If a control chain goes slack it must not climb out of its sprocket. One of these stands on each side of the sprocket and stops it. The same part holds a sheet cover on the plate behind. Distances run from the cover's front face.

- M4 thread in a 6 mm plate, behind 1.5 mm of sheet, 28 mm from the sprocket's axis.
- A washer 0.8 mm thick and 7.7 mm across lies on the sheet.
- The chain's middle plane is 8.5 mm in front, and its pins reach 12.8 mm.
- The chain's outer edge runs 24.1 mm from the axis. The gap should be 0.5 to 2 mm.
- A slack chain may push with 50 N.
- It must come off with a screwdriver. Damp, oily. 800 a year.

A plain 6 mm post at 28 mm leaves 28 - 3 - 24.1 = 0.9 mm to the chain, too little for a roller to climb a tooth. An 8 mm post would touch.

Post and screw are one turned piece. The shoulder presses on the washer and so holds the cover. The post stands 13.2 mm above the washer and ends 14 mm in front of the cover, past the chain's pins. A slot 1 mm wide and 1.5 mm deep across the end takes the screwdriver.

The shank is 8 mm long and stops 0.3 mm short of the plate's far side. Under the shoulder the thread runs out into a 2.9 mm neck, so the shoulder seats fully.

That neck is the weakest section. 50 N at 9.3 mm, to the neck's far end, is 0.47 N m on 2.4 mm³, or 194 MPa, which free-cutting steel bears. Zinc plating keeps rust off.

CAD program (CadQuery, mm):

```python
"""Guard post. Keeps the chain in the teeth, and holds the sheet cover on the plate. M4.
z = 0 is the shank's tip and z runs toward the front. The cover's front face is at z = 7.2."""

import cadquery as cq

EDGE = 0.3
GUARD_D, GUARD_L, GUARD_SHANK, GUARD_RELIEF, GUARD_SLOT = 6, 13.2, 8, (2.9, 1.6), (1, 1.5)

top = GUARD_SHANK + GUARD_L

shank = (
    cq.Workplane("XY")
    .circle(4 / 2)
    .extrude(GUARD_SHANK - GUARD_RELIEF[1])
    .edges("<Z")
    .chamfer(0.55)
    .faces(">Z")
    .workplane()
    .circle(GUARD_RELIEF[0] / 2)
    .extrude(GUARD_RELIEF[1])
)

head = (
    cq.Workplane("XY", origin=(0, 0, GUARD_SHANK))
    .circle(GUARD_D / 2)
    .extrude(GUARD_L)
    .edges("<Z or >Z")
    .chamfer(EDGE)
)

slot = (
    cq.Workplane("XY", origin=(0, 0, top - GUARD_SLOT[1]))
    .rect(2 * GUARD_D, GUARD_SLOT[0])
    .extrude(GUARD_SLOT[1])
)

post = shank.union(head).cut(slot)

result = post
```
